In a drone's body two upright ribs, each 2 mm thick, stand 20 mm apart between two horizontal plates that are 28 mm apart. A small piece must tie all four together at each side of the body.

- One M3 bolt passes through both ribs, halfway between the plates.
- One M3 x 8 screw comes through each 2 mm plate, on the same upright axis, midway between the ribs.
- The ribs carry antennas. A hard landing puts up to 100 N up or down through each joint.
- The top plate is taken off for repairs, so its screw must go in and out many times.
- Leads run alongside: stay within 8 mm of the upright axis to either side.
- Two per aircraft, so 8,000 a year.

The ribs and plates leave a space 20 x 28 mm, and the block fills it exactly. Its faces then set both distances and all the joints clamp solid.

The free size is the thickness along the ribs. I take 6 mm, which leaves 1.5 mm of metal on each side of an M3 thread and stays well inside the room for the leads.

Aluminium is right because the screws are removed for service, and a metal thread stands that better than plastic. The block is sawn from flat bar, so four of its faces need no machining. One 2.5 mm hole is drilled right through from end to end, then tapped 8 mm deep from both ends. Each screw engages 6 mm, two diameters, which is ample for 100 N.

The cross bolt's 3.2 mm hole sits at half height, 4.4 mm clear of either thread. The piece is anodised against weather.

The part in CadQuery (millimetres):

```python
"""Rib block. Clamped between the ribs by a bolt, and between the plates by a screw in each end."""

import cadquery as cq

M3_CLEAR = 3.2
M3_CORE = 2.5
GAP = 28
RIB_GAP = 20
BLOCK_T, BLOCK_THREAD = 6, 8  # a block between the ribs is bolted to both ribs and both plates

block = (
    cq.Workplane("XY")
    .box(BLOCK_T, RIB_GAP, GAP, centered=(True, True, False))
    .faces("<Z").workplane(origin=(0, 0, 0)).hole(3, BLOCK_THREAD)
    .faces(">Z").workplane(origin=(0, 0, GAP)).hole(3, BLOCK_THREAD)
    .faces(">Z").workplane(origin=(0, 0, GAP)).hole(M3_CORE)
    .faces(">Y").workplane(origin=(0, 0, GAP / 2)).hole(M3_CLEAR)
)

result = block
```
